A wafer lift's platform slides on two upright rods, which also carry its upper stop. 400 rods a year.

Heights are from the top of the sheet that the rod stands on:
- The sheet is 1.52 mm thick, with an M4 x 8 screw from below.
- A bronze bush, 24 mm long with an 8 mm reamed bore, slides from 0–24 up to 32–56. On the second rod the bore is 8.6 mm.
- At 56 a stop clip DIN 6799 size 6, 0.7 mm thick, must halt the bush against 100 N.
- A pan's underside lies at 63.8; do not touch it.
- An off-centre load presses the bush sideways with 23 N at each end, in opposite directions.
- Short strokes, little lubricant, about 60 °C, clean room.

Running almost dry in a clean room, the rod must not rust and needs a smooth surface. Stainless 303 turns freely and is then ground to 7.92 mm. That leaves 0.08 mm in the 8 mm bush, enough to slide and little enough to guide. The same rod serves the wider bush.

The sideways pair makes 23 x 24 = 550 N·mm, about 12 MPa at the tapped end, so the diameter follows from the bush and not from strength.

The clip's groove begins at 56 mm, is 0.75 mm wide and 6 mm across at its root. The stop load puts 100 / 28.3 = 3.5 MPa in that neck. The rod ends at 60 mm: 3.25 mm stands above the groove to back the clip, and 3.8 mm stays free below the pan. The M4 thread is 10 mm deep for 6.5 mm of screw. Both ends are chamfered so that the bush starts easily.

CAD program (FreeCAD, mm):

```python
"""Guide rod."""

import FreeCAD as App
import Part
from FreeCAD import Vector

POST_TAP = 10
STROKE = 30
SINK = 2
BUSH_L = 24
ROD_D = 7.92
ROD_L = 60
ROD_GROOVE = 6
CLIP_SLOT = 0.75
TRAVEL = STROKE + SINK

rod = Part.makeCylinder(ROD_D / 2, ROD_L)
rod = rod.makeChamfer(0.3, [e for e in rod.Edges if isinstance(e.Curve, Part.Circle)])

# DIN 6799 groove: the clip is the upper stop
clip_at = Vector(0, 0, TRAVEL + BUSH_L)
groove = Part.makeCylinder(ROD_D, CLIP_SLOT, clip_at).cut(
    Part.makeCylinder(ROD_GROOVE / 2, CLIP_SLOT, clip_at)
)
rod = rod.cut(groove)

rod = rod.cut(Part.makeCylinder(2, POST_TAP))
rod = rod.cut(Part.makeCylinder(1.65, POST_TAP + 3))

result = rod
Part.show(result)
```
